This part closes the top of a single-acting lift cylinder, guides its rod and ends its stroke. The rod is 40 mm, chromed, and moves 800 mm at 64 mm/s. It pushes through a spherical joint with side play, so it brings little side load. The cylinder's collar is 64 mm across. Down from its end face it has an M55 × 1.5 thread for 19 mm, a relief to 24 mm, and a 52 mm bore from 28 mm on. The piston must stop 46 mm below the end face, and can arrive there with 19.6 kN. A joint washer comes down to 22 mm above that face. The space over the piston is vented and holds no oil, but dust must stay out. Yearly need: 150.

Cast iron runs well against a chromed rod, so the gland can be its own bearing, with no bush. It is turned from continuously cast bar. Guide, spigot and thread are cut in one chucking, so they share an axis.

The guide is 40.08 mm in bore and 52 mm long below the wiper. A 51.92 mm spigot centres the gland in the collar's bore, and its end face is the stop, 46 mm below the shoulder. About 15 mm of thread engages. At 19.6 kN it shears with roughly 15 MPa.

With no oil above the piston, a rod seal is left out. A groove 48 mm across and 5 wide takes a standard ISO 6195 wiper. The head is 14 mm high, which leaves 8 mm under the washer. Two 4 mm holes in its face take a pin spanner, since the head is round and flush with the collar.

The part in build123d (millimetres):

```python
"""Gland. It stands on its stop face at z = 0; its shoulder meets the collar's end face at z = 46."""

from build123d import *

SIDES = (-1, 1)
DRILL_POINT = 0.3  # height of a 118 degree point, per mm of diameter


def pair(x, *heights):
    return [(side * x, height) for height in heights for side in SIDES]


def level(z):
    return Plane.XY.offset(z)


ROD_D = 40
COLLAR_D = 64
GLAND_THREAD = 55
GLAND_SHOULDER = 46
GLAND_L = 60
COLLAR_BORE = 52
GLAND_RELIEF = (52, 42, 4)
GLAND_THREAD_FROM = 24
GLAND_OUTSIDE = [(COLLAR_BORE / 2 - 1, 0), (COLLAR_BORE / 2 - 0.04, 2), (COLLAR_BORE / 2 - 0.04, GLAND_THREAD_FROM), (GLAND_THREAD / 2 - 1, GLAND_THREAD_FROM),
                 (GLAND_THREAD / 2, GLAND_THREAD_FROM + 1),
                 (GLAND_THREAD / 2, GLAND_SHOULDER), (COLLAR_D / 2, GLAND_SHOULDER), (COLLAR_D / 2, GLAND_L - 1), (COLLAR_D / 2 - 1, GLAND_L)]
WIPER_GROOVE, WIPER_MOUTH = (48, 53, 5), 45.5  # ISO 6195 type A, for a rod of 40
GLAND_INSIDE = [(ROD_D / 2 + 0.5, 0), (ROD_D / 2 + 0.04, 1), (ROD_D / 2 + 0.04, GLAND_L - 3), (WIPER_MOUTH / 2, GLAND_L - 3), (WIPER_MOUTH / 2, GLAND_L)]
SPANNER_HOLES = pair(28, 0)
SPANNER_DEPTH = 5
HANGING = (Align.CENTER, Align.CENTER, Align.MAX)


def outline(*corners):
    """A sketch through corners (x, y); a third number rounds that corner."""
    with BuildSketch() as sketch:
        Polygon(*[corner[:2] for corner in corners], align=None)
        for corner in corners:
            if len(corner) > 2:
                fillet(sketch.vertices().sort_by_distance((*corner[:2], 0))[0], corner[2])
    return sketch.sketch


def half_section(outside, inside=None):
    """What a lathe leaves, from lists of (radius, z) with z rising."""
    inside = inside or [(0, outside[0][1]), (0, outside[-1][1])]
    return Plane.XZ * outline(*outside, *reversed(inside))


def seats(face, spots, height=0):
    """Places on a face, each with its z pointing out of it."""
    return [face.location * Pos(*spot, height) for spot in spots]


def holes(diameter, places, depth):
    with Locations(*places):
        Cylinder(diameter / 2, depth, align=HANGING, mode=Mode.SUBTRACT)


def blind(diameter, places, depth):
    """Drilled holes that end in the drill's point."""
    holes(diameter, places, depth)
    with Locations(*[place * Pos(0, 0, -depth) for place in places]):
        Cone(0, diameter / 2, diameter * DRILL_POINT, align=HANGING, mode=Mode.SUBTRACT)


def grooves(rows, to_diameter):
    """Square grooves (root diameter, from z, width), open toward another diameter."""
    for root, z, width in rows:
        revolve(half_section([(root / 2, z), (root / 2, z + width)], [(to_diameter / 2, z), (to_diameter / 2, z + width)]), Axis.Z, mode=Mode.SUBTRACT)


with BuildPart() as gland:
    revolve(half_section(GLAND_OUTSIDE, GLAND_INSIDE), Axis.Z)
    grooves([GLAND_RELIEF], GLAND_THREAD + 1)
    grooves([WIPER_GROOVE], ROD_D - 1)
    blind(4, seats(level(GLAND_L), SPANNER_HOLES), SPANNER_DEPTH)

result = gland.part
```
